This part lets a suction-cup carrier slide along a steel tube, and clamps it there by hand, without tools.

- Tube: 30 mm square, corner radius 4 mm. Datum: its axis.
- Below it lies the carrier's steel plate, 84 mm along the tube and 52 mm across, with its top 15.9 mm under the axis. The part stands on this plate and carries it.
- A hexagonal post, 22 mm across flats, rises 26 mm from a tab of the plate, 32 mm to one side of the axis. The tab is 34 mm wide and reaches 46 mm from the axis. An M8 clamping lever screws down into it.
- A hand puts 5 N m on the lever, which pulls with about 2.7 kN.
- Once clamped, the carrier must not slip under a 250 N push. Wear must not loosen it.
- Hanging load: 168 N in use, 315 N at proof load. Damp yards.
- Number needed: 40 a year.

A bolt through the tube would fix only set positions, and one pressing on it would dent it. So the sleeve itself is the spring. It is a U of 4 mm sheet, 80 mm long, bent over the tube with 0.6 mm to spare at each side.

Two slits, 3 mm wide, free a 46 mm tongue. It springs from the closed leg, crosses the roof and ends in a flat ear with a 9 mm hole over the post. The lever draws the ear down, and the tongue presses the tube onto the plate. The ear starts 4.9 mm above the post, so the force goes into the tube and there is travel left for wear.

The other leg is cut away under the tongue and stands on two feet, 30 mm apart.

The tongue bends most at the edge of the tube's flat top, 11 mm from the tube's axis. With the ear's hole 32 mm from that axis, 2.7 kN would give 57 N m there, which on 46 x 4 mm is 462 MPa. That is too much for S235 and for S355 too, which would yield by 107 MPa. So the hole lies 30 mm from the axis, which leaves an arm of 19 mm, 51 N m and 418 MPa, and the sheet is S460MC, which yields at 460 MPa and still takes the 4 mm bends. The post's designer is asked to move the post in by 2 mm, to 30 mm from the axis, under the hole. With a flat towards the tube it still stands 4 mm clear of it, and the tab can stay as it is. No sleeve should be cut before the post's move is agreed: the 9 mm hole leaves the M8 stud only 0.5 mm to each side, so the lever can't be screwed into a post at 32 mm. The inner bends of 4 mm match the tube's corners. Laser and press brake need no special tool for 40 pieces.

The model, in CadQuery:

```python
"""Carrier sleeve. The tube runs along X with its top at z = 0, so its axis lies at z = -15; the ear points to -Y."""

import cadquery as cq

CLEAR = {3: 3.4, 4: 4.5, 5: 5.5, 6: 6.6, 8: 9}
WELD_GAP = 0.3
ARM = 30
SLIDE_PLAY, SLIDE_GAP = 0.9, 0.6  # in height, and at each side, for hollow section to EN 10219 (0.5) and the brake (0.3)
SLEEVE_T = 4  # S460MC
SLIT = 3
EAR_R = 10
EAR_TAPER = 13
EAR_BLEND = 6
CARRIER_SLEEVE = (ARM, 80, ARM + SLIDE_PLAY, 23, 22, 30)  # the last is the ear's reach: each mm more adds 22 MPa in the tongue
SIDES = (-1, 1)
FOOT_GAP = (ARM + WELD_GAP) / 2


def tongue(tube, half, ear):
    """The tongue's free end and its ear, seen from above."""
    root = tube / 2 + SLIDE_GAP - SLEEVE_T
    right = [(EAR_R, -ear), (EAR_R, -root - EAR_TAPER), (half, -root), (half, 0)]
    blends = cq.selectors.BoxSelector((-2 * half, -root - EAR_TAPER - 0.1, -1), (2 * half, -root + 0.1, SLEEVE_T + 1))
    end = cq.Workplane("XY", origin=(0, -ear, 0))
    return (
        cq.Workplane("XY")
        .polyline([*right, *[(-x, y) for x, y in reversed(right)]])
        .close()
        .extrude(SLEEVE_T)
        .edges("|Z")
        .edges(blends)
        .fillet(EAR_BLEND)
        .union(end.circle(EAR_R).extrude(SLEEVE_T))
        .cut(end.circle(CLEAR[8] / 2).extrude(SLEEVE_T))
    )


def sleeve_window(tube, legs, half):
    """What is cut from the other leg, which stands on two feet beside the ear."""
    right = [(FOOT_GAP, -legs), (FOOT_GAP, -tube + 6), (half + SLIT, -tube + 16), (half + SLIT, SLEEVE_T)]
    return (
        cq.Workplane("XZ")
        .polyline([*right, *[(-x, y) for x, y in reversed(right)]])
        .close()
        .extrude(tube)
    )


tube, length, legs, half, slits, ear = CARRIER_SLEEVE
inside = tube + 2 * SLIDE_GAP

channel = (
    cq.Workplane("XY", origin=(0, 0, -legs))
    .box(length, inside, legs, centered=(True, True, False))
    .edges("|X and >Z")
    .fillet(SLEEVE_T)
)
slots = (
    cq.Workplane("XZ")
    .pushPoints([(side * (half + SLIT / 2), 0) for side in SIDES])
    .slot2D(2 * slits, SLIT, 90)
    .extrude(-tube)
)

result = (
    cq.Workplane("XY", origin=(0, 0, -legs))
    .box(length, inside + 2 * SLEEVE_T, legs + SLEEVE_T, centered=(True, True, False))
    .edges("|X and >Z")
    .fillet(2 * SLEEVE_T)
    .cut(channel)
    .cut(sleeve_window(tube, legs, half))
    .cut(slots)
    .union(tongue(tube, half, ear))
)
```
